A walking exoskeleton holds each shin in a padded cuff. Please design the stiff shell that backs the pad round the front of the leg.

Take the middle of the cuff's height as z = 0, the leg's middle as x = 0, and y backward. The supporting arm offers a flat face at y = -88, 16 mm high, with two M5 threads at x = ±8, z = 0. The shell lies behind that face.

Inside go a hook-and-loop layer of 2.5 mm and a pad of 8 mm, then a shin up to 105 mm wide. Two calf straps, 50 mm wide, are centred at z = ±36 and fasten to the shell's outside by hook and loop.

When the knee drive lifts the patient, the shin presses forward with up to 830 N, spread over the pad. The leg must go in from behind. Skin and clothing touch the edges. Make 160 a year.

The shell has to spread 830 N from a soft pad into a small seat, and leave the back open. A U of thin sheet does this: its side wings stiffen the front against bending up and down.

I cut it by laser from 1.9 mm 5052-H32, which takes the bends without cracking, and bend it to a 50 mm outside radius. It is 132 mm wide outside and 68 mm deep, which leaves 107 mm inside the pad. The height of 130 mm covers both straps, whose outer edges lie 122 mm apart.

About 300 N acts on each side beyond the flat front, 22 mm out on average. Averaged over the full height that gives 300 × 22 / (130 × 1.9² / 6) = 84 MPa, against a yield strength near 190 MPa. The stress is higher at the edges of the small seat, which is still to be tested.

Two 5.5 mm holes take the arm's screws. The free corners have a 14 mm radius, so that none digs into the leg. The sheet's edges are square as cut, and can scratch skin and catch clothing. So before the shell is bent, its whole outline is deburred and rounded to a 0.5 mm radius on both faces.

CAD program (FreeCAD, mm):

```python
"""Cuff shell."""

import math
import FreeCAD as App
import Part
from FreeCAD import Vector

CUFF_FRONT = -88
CUFF_HALF = 66
CUFF_H = 138
CUFF_SCREWS = (-8, 8)
CLEARANCE = {2.5: 2.9, 3: 3.4, 4: 4.5, 5: 5.5, 6: 6.6}
Y = Vector(0, 1, 0)
Z = Vector(0, 0, 1)


def cuff_path(inset, back, z):
    """The front half of the cuff, that far inside the shell's outer face."""
    x, y, r = CUFF_HALF - inset, CUFF_FRONT + inset, 50 - inset
    u, v, d = x - r, y + r, r * math.sqrt(0.5)
    return [
        Part.makeLine(Vector(-x, back, z), Vector(-x, v, z)),
        Part.Arc(Vector(-x, v, z), Vector(-u - d, v - d, z), Vector(-u, y, z)).toShape(),
        Part.makeLine(Vector(-u, y, z), Vector(u, y, z)),
        Part.Arc(Vector(u, y, z), Vector(u + d, v - d, z), Vector(x, v, z)).toShape(),
        Part.makeLine(Vector(x, v, z), Vector(x, back, z)),
    ]


CUFF_T, EDGE_R = 1.9, 0.5
CUFF_BACK = -20
CORNER_R = 14

low, high = 4 - CUFF_H / 2, CUFF_H / 2 - 4
outer = cuff_path(0, CUFF_BACK, low)
inner = cuff_path(CUFF_T, CUFF_BACK, low)
ends = [
    Part.makeLine(Vector(s * CUFF_HALF, CUFF_BACK, low), Vector(s * (CUFF_HALF - CUFF_T), CUFF_BACK, low))
    for s in (1, -1)
]
profile = Part.Wire(outer + [ends[0]] + inner[::-1] + [ends[1]])
shell = Part.Face(profile).extrude(Z * (high - low))

# Round the four free corners of the sheet
corners = [e for e in shell.Edges if e.Length < CUFF_T + 1 and e.CenterOfMass.y > CUFF_BACK - 0.01]
shell = shell.makeFillet(CORNER_R, corners)

# The outline on both faces: longer than the edges across the sheet, shorter than the bend lines
shell = shell.makeFillet(EDGE_R, [e for e in shell.Edges if CUFF_T + 1 < e.Length < CUFF_H - 10])

holes = [Part.makeCylinder(CLEARANCE[5] / 2, CUFF_T, Vector(x, CUFF_FRONT, 0), Y) for x in CUFF_SCREWS]
result = shell.cut(holes)
Part.show(result)
```
